- Job: stand upright across the nose of a racing quadcopter, between its two decks, and carry a board camera or a status lamp.
- Datum: the craft's centre line and the upper face of the lower deck.
- The lower deck is 1.6 mm thick. The upper deck starts at height 32 and is 2 mm thick. Each has a slot 31.3 mm long and 1.9 mm wide, centred, and the plate must not rattle between them.
- Camera: centre at height 16, M2 holes 28 mm apart across and 24 mm up, lens 12 mm.
- Lamp: 25 mm square, 6 g, stuck on the front. Its lead has to pass to the rear beside the plate, with a plug of 7.6 x 2.5 mm on its end.
- Propellers sweep to within 55 mm of the centre line.
- Knocks and damp grass; 2,000 a year.

The 1.9 mm slots suit 1.6 mm sheet with 0.3 mm of play, so the plate is routed from FR4 of that thickness. It needs no screws. A tab 31 mm wide enters each deck and ends flush with its far face.

The shoulders beside the tabs are 32.1 mm apart, 0.1 mm more than the gap, so the decks spring slightly and clamp the plate. Routing alone can be 0.1 mm out, which uses up that 0.1 mm on some craft: the tabs would still hold the plate captive, but the nip alone wouldn't keep it from rattling. So a drop of neutral-cure silicone goes into each slot at assembly and takes up the play. Whoever lifts the upper deck later pulls it off the silicone and puts in a fresh drop. Round reliefs of 2.2 mm at the tab roots keep the cutter's corner radius from holding the shoulders off the decks.

A 14 mm opening clears the lens, with four 2.2 mm holes round it. A ring ear on each side has a 15.5 mm bore, through which the lamp's plug passes complete. The ears reach 40.5 mm from the centre line, clear of the propellers.

The model, in FreeCAD:

```python
"""Camera plate, of glass laminate. It stands across the nose on a tab in each deck, with a ring ear at each side.
Drawn lying flat: x runs to the craft's left from its centre line, y up from the lower deck's upper face, z forward from the plate's rear face."""

import FreeCAD as App
import Part
from FreeCAD import Vector

PLATE_GAP = 32
TOP_T = 2
BOARD_T = 1.6
CORNER_R = 1.2
TAB_HALF = 15.5
TAB_LEAD_IN, NIP = 0.5, 0.05  # each shoulder springs its deck out by NIP, which clamps the camera plate; silicone in the slots takes up any play
CAMERA_OUTLINE = [(TAB_HALF - TAB_LEAD_IN, -BOARD_T), (TAB_HALF, TAB_LEAD_IN - BOARD_T), (TAB_HALF, -NIP), (23, -NIP), (28, 13), (24, 28), (21, PLATE_GAP + NIP),
                  (TAB_HALF, PLATE_GAP + NIP), (TAB_HALF, PLATE_GAP + TOP_T - TAB_LEAD_IN), (TAB_HALF - TAB_LEAD_IN, PLATE_GAP + TOP_T)]
EAR_X, EAR_Y, EAR_D, EAR_BORE = 30.5, 20.5, 20, 15.5
RELIEF_D = 2.2  # at the roots of the tabs
LENS_HOLE, CAMERA_PITCH, CAMERA_HOLE = 14, (28, 24), 2.2  # board camera

# left half, with the reliefs drawn into the outline
points = [Vector(x, y, 0) for x, y in CAMERA_OUTLINE]
low_root, high_root = points[2], points[7]
across = Vector(RELIEF_D, 0, 0)
low_end, high_end = Vector(0, -BOARD_T, 0), Vector(0, PLATE_GAP + TOP_T, 0)
outline = Part.Wire([
    Part.makePolygon([low_end] + points[:3]),
    Part.Arc(low_root, low_root + Vector(RELIEF_D / 2, RELIEF_D / 2, 0), low_root + across).toShape(),
    Part.makePolygon([low_root + across] + points[3:7] + [high_root + across]),
    Part.Arc(high_root + across, high_root + Vector(RELIEF_D / 2, -RELIEF_D / 2, 0), high_root).toShape(),
    Part.makePolygon(points[7:] + [high_end, low_end]),
])
half = Part.Face(outline).extrude(Vector(0, 0, BOARD_T))
half = half.fuse(Part.makeCylinder(EAR_D / 2, BOARD_T, Vector(EAR_X, EAR_Y, 0))).removeSplitter()

# corners where the ear meets the plate
corners = [e for e in half.Edges
           if e.BoundBox.ZLength > BOARD_T / 2
           and TAB_HALF + RELIEF_D < e.CenterOfMass.x < EAR_X
           and 0 < e.CenterOfMass.y < PLATE_GAP]
half = half.makeFillet(CORNER_R, corners)

plate = half.fuse(half.mirror(Vector(0, 0, 0), Vector(1, 0, 0))).removeSplitter()

holes = [(EAR_X, EAR_Y, EAR_BORE), (-EAR_X, EAR_Y, EAR_BORE), (0, PLATE_GAP / 2, LENS_HOLE)]
holes += [(sx * CAMERA_PITCH[0] / 2, PLATE_GAP / 2 + sy * CAMERA_PITCH[1] / 2, CAMERA_HOLE)
          for sx in (1, -1) for sy in (1, -1)]
for x, y, d in holes:
    plate = plate.cut(Part.makeCylinder(d / 2, BOARD_T + 2, Vector(x, y, -1)))

result = plate
Part.show(result)
```
